- Rear half of a plug-in pod on a drone's roof that senses obstacles by infrared.
- Datum: centre of the seam with the front half; y to the rear, z up. The seam's outline is 25 mm wide and 13 high, with fully rounded ends.
- Five domes, 4.8 mm across, must look out: one to each side and one upward, all centred on the seam, one forward, and one to the rear on the y axis with its tip at y = 11.5.
- Circuit board: 15.4 mm wide, reaching back to y = 5.6, its underside at z = -3.8. A pin header 8.4 x 2.4 mm hangs from its middle.
- Roof: the header goes down into a well 11.7 mm wide and 5.7 long, with its floor at z = -11.7. The header's socket, also 8.4 x 2.4 mm, stands up in the well to z = -9.2. Four upright crush ribs on the well's front and rear walls, at x = ±3.6, reach to y = ±2.66. Two skids bear on the pod's underside from y = 3.4 to 7.
- It is pulled and plugged by hand.
- Volume: 200,000 a year.

With the seam through three of the domes, each half needs only half a hole for them, and the mould opens straight along y. ABS suits a part that is handled often, and it glues well to its other half.

The body is 11 mm long with 1.1 mm walls. It tapers by 3.3°, which is ample draft, and its rear edge is rounded by 2.6 mm.

The rear dome looks out through a 5 mm hole. A collar inside, with the same 5 mm bore, guides it in as the halves close, because its bent legs won't hold it exactly in place.

Below, half a neck, 11.4 mm wide and 2.7 deep, goes down into the well with 0.15 mm of play to its walls. The well's ribs bite 0.04 mm into the neck, so it takes knocks from front or rear before the pins do. Against knocks from the side it has only the ribs' grip; if that slips, the pins take the load until the neck has moved 0.15 mm and meets the wall. A pad in it stops 0.05 mm from the header, close enough for glue to hold the header when the pod is plugged in or pulled.

The part in CadQuery (millimetres):

```python
"""Module back."""

import math
import cadquery as cq

THIN = 1.1
DRAFT = 1
MODULE_W = 25
MODULE_H = 13
MODULE_BACK = 11
MODULE_TAPER = 3.3
DOME_D, DOME_H, DOME_PROUD = 4.8, 4.8, (1, 1.6)
NECK = (11.4, 5.4)
NECK_Z = -11.6
HEADER = (8.4, 2.4)


def slope(degrees):
    return math.tan(math.radians(degrees))


def module_body(inset=0):
    """The back half of the module with its half of the neck, or with an inset the room in it."""
    length = MODULE_BACK - inset
    end_inset = inset + length * slope(MODULE_TAPER)
    body = (
        cq.Workplane("ZX")
        .slot2D(MODULE_W - 2 * inset, MODULE_H - 2 * inset, 90)
        .workplane(offset=length)
        .slot2D(MODULE_W - 2 * end_inset, MODULE_H - 2 * end_inset, 90)
        .loft(ruled=True)
        .faces(">Y")
        .edges()
        .fillet(2.6 - inset)
    )
    neck = cq.Workplane("XY", origin=(0, 0, NECK_Z - inset)).box(
        NECK[0] - 2 * inset, NECK[1] / 2 - inset, -3 - NECK_Z, centered=(True, False, False)
    )
    return body.union(neck)


def dome_hole(plane, tip):
    """The room for an infrared lamp or the receiver, by its tip, looking along the plane's normal."""
    return (
        cq.Workplane(plane, origin=tip)
        .workplane(offset=-DOME_H)
        .circle((DOME_D + 0.2) / 2)
        .extrude(DOME_H + 1)
    )


half = module_body().cut(module_body(THIN))

# The lamp at the end slides into a collar as the case is shut
back_tip = MODULE_BACK + 0.5
collar_r = (DOME_D + 2) / 2
collar_h = DOME_H - 1 - 1.2
collar = cq.Solid.makeCone(
    collar_r,
    collar_r + collar_h * slope(DRAFT),
    collar_h,
    cq.Vector(0, back_tip - DOME_H + 1, 0),
    cq.Vector(0, 1, 0),
)
half = half.union(cq.Workplane(obj=collar))

side_hole = dome_hole("YZ", (MODULE_W / 2 + DOME_PROUD[0], 0, 0))
half = (
    half.cut(side_hole)
    .cut(side_hole.mirror("YZ"))
    .cut(dome_hole("ZX", (0, back_tip, 0)))
    .cut(dome_hole("XY", (0, 0, MODULE_H / 2 + DOME_PROUD[1])))
)

# Pads that take the header between them
pad_y0, pad_y1 = HEADER[1] / 2 + 0.05, NECK[1] / 2 - 0.5
pads = cq.Workplane("XY", origin=(0, pad_y0, -8.5)).box(
    6, pad_y1 - pad_y0, 2, centered=(True, False, False)
)

result = half.union(pads)
```
